We need the wall that carries a servo motor's rear bearing inside its aluminium body.

Measure from the shoulder in the body's bore, plus toward the shaft end. Behind the shoulder the bore is 58, in front of it 56. A keyway at 0°, 3 wide, reaches 28.9 from the axis.

The bearing, 26 × 8, lies from +1 to +9. Its outer ring must float, with a wave spring in 1.5 mm behind it that pushes with 60 N; the radial load is 90 N. Cast windings begin at +6.4, with a 32 bore. The rear housing's spigot ends at −3.2.

An encoder's two feet rest at −3, at (±21.5, 0), on M2.5 screws that reach 4.2 in. Three 2 mm leads pass at radius 22.5, at −105°, −90° and −75°, and a 1.2 mm one at −120°, all in one rubber grommet. The encoder's angle must not shift. Dry inside, warm. Yearly need: 3,000.

Bearing, encoder and leads all meet this wall, so I cast it in A380 and turn both sides. It expands almost as much as the body, so its fit survives warming.

A 3 mm rim, 57.8 across, stops against the shoulder. In front of it a skirt of 56.06 presses into the 56 bore and ends at +5, 1.4 short of the windings. The spring pushes the shield backward, away from the shoulder, so the press fit has to hold 60 N; if it ever slipped, the spigot would stop it after 0.2 mm.

The bearing's hub reaches +9 inside the windings' bore, with about 0.6 round it. Its seat is 26.02, so the ring can slide. A 2.5 mm pin in the skirt runs in the keyway and sets the angle to within half a degree; the press fit then holds it.

The wall alone gives 3 mm of thread, too little for the encoder's screws, so two bosses make it 6. The four leads share one curved slot, 4 mm wide.

CAD program (CadQuery, mm):

```python
"""Bearing shield. Z = 0 is its rear face, 3 behind the body's shoulder; +Z points to the shaft end.
Names that end in _AT are stations from the motor's rear face, where the shoulder is at 151."""

import math
import cadquery as cq

BODY_AT = 141
CORE_DRAFT = 3.2  # die castings, inside
STOCK = 0.5  # on cast faces that are machined
LEAD = 0.5  # lead-in chamfers
POST_D = 6
SPIGOT_L = 6.8
SHIELD_D = 56
SHIELD_PRESS = 0.06
PIN_D = 2.5  # spring pins ISO 8752
LEAD_R = 22.5  # where the phase leads run
LEAD_WINDOW = 4
REAR_BEARING = (10, 26, 8, 15.1)
REAR_BEARING_AT = 152
SPRING_H = 1.5
SHIELD_AT = BODY_AT + SPIGOT_L + 0.2  # clear of the spigot, so that the joint face alone seats
SHIELD_T = 3
SHIELD_RIM_D = 57.8
SHIELD_SKIRT = 8
SHIELD_HUB_L = 12
SHIELD_FLOOR = REAR_BEARING_AT - SPRING_H - SHIELD_AT
SHIELD_HOLE = 17
REAR_SEAT_D = REAR_BEARING[1] + 0.02  # the ring floats
SHIELD_PIN = (4, 28.7, 5.5)  # it runs in the body's keyway: length, its end from the axis, and from the rear face
PHASE_ANGLES = (-105, -90, -75)
SENSOR_LEAD = (1.2, -120)  # diameter, and its angle in the grommet
TETHER_R = 21.5


def polar(r, angle):
    return r * math.cos(math.radians(angle)), r * math.sin(math.radians(angle))


TETHER_SCREWS = [(side * TETHER_R, 0) for side in (-1, 1)]


def spin(points):
    """Revolves a profile of (radius, height) about Z."""
    return cq.Workplane("XZ").polyline(points).close().revolve(360, (0, 0, 0), (0, 1, 0))


def blind_hole(x, z, d, depth):
    """A plain drilled hole that enters at x and runs towards the axis, with the drill's point."""
    return (
        cq.Workplane("XZ", origin=(x, 0, z))
        .polyline([(0, 0), (-depth - 0.3 * d, 0), (-depth, d / 2), (0, d / 2)])
        .close()
        .revolve(360, (0, 0, 0), (1, 0, 0))
    )


def shield_casting():
    rear, skirt, tip = -STOCK, SHIELD_SKIRT + STOCK, SHIELD_HUB_L + STOCK
    body = spin([(8.2, rear), (29.5, rear), (29.35, SHIELD_T + STOCK), (28.6, SHIELD_T + STOCK), (28.4, skirt), (25.6, skirt), (25.2, SHIELD_T),
                 (15.7, SHIELD_T), (15.2, tip), (12.7, tip), (12.1, SHIELD_FLOOR + STOCK), (8, SHIELD_FLOOR + STOCK)])
    body = body.edges("%CIRCLE").filter(lambda e: abs(e.Center().z - SHIELD_T) < 0.01).fillet(1)
    posts = (
        cq.Workplane("XY", origin=(0, 0, SHIELD_T - 1))
        .rarray(2 * TETHER_R + 2, 1, 2, 1)
        .slot2D(POST_D + 2, POST_D)
        .extrude(4, taper=CORE_DRAFT)
    )
    window = lead_window(rear).extrude(SHIELD_T + 2, taper=-CORE_DRAFT)
    return body.union(posts).cut(window)


def lead_window(z, wide=LEAD_WINDOW):
    """The curved slot that the three phase leads and the winding sensor's lead pass."""
    start, end = SENSOR_LEAD[1], PHASE_ANGLES[-1]
    middle = (start + end) / 2
    inner, outer = LEAD_R - wide / 2, LEAD_R + wide / 2
    return (
        cq.Workplane("XY", origin=(0, 0, z))
        .moveTo(*polar(outer, start))
        .threePointArc(polar(outer, middle), polar(outer, end))
        .tangentArcPoint(polar(inner, end), relative=False)
        .threePointArc(polar(inner, middle), polar(inner, start))
        .tangentArcPoint(polar(outer, start), relative=False)
        .close()
    )


def shield_outside():
    """Its long lead-in lets the pin enter the keyway before the seat grips."""
    r = (SHIELD_D + SHIELD_PRESS) / 2
    return [(r - LEAD, SHIELD_SKIRT), (r, SHIELD_SKIRT - 3 * LEAD), (r, SHIELD_T), (SHIELD_RIM_D / 2, SHIELD_T), (SHIELD_RIM_D / 2, 0)]


def shield_bore():
    r = REAR_SEAT_D / 2
    return [(r + LEAD, SHIELD_HUB_L), (r, SHIELD_HUB_L - LEAD), (r, SHIELD_FLOOR), (SHIELD_HOLE / 2, SHIELD_FLOOR), (SHIELD_HOLE / 2, 0)]


machined = spin([(20, SHIELD_HUB_L), (20, SHIELD_SKIRT), *shield_outside(), *reversed(shield_bore())])
screw_holes = cq.Workplane("XY").pushPoints(TETHER_SCREWS).circle(2.5 / 2).extrude(SHIELD_HUB_L)

result = (
    shield_casting()
    .intersect(machined)
    .cut(screw_holes)
    .cut(blind_hole(SHIELD_PIN[1], SHIELD_PIN[2], PIN_D, SHIELD_PIN[0]))
)
```
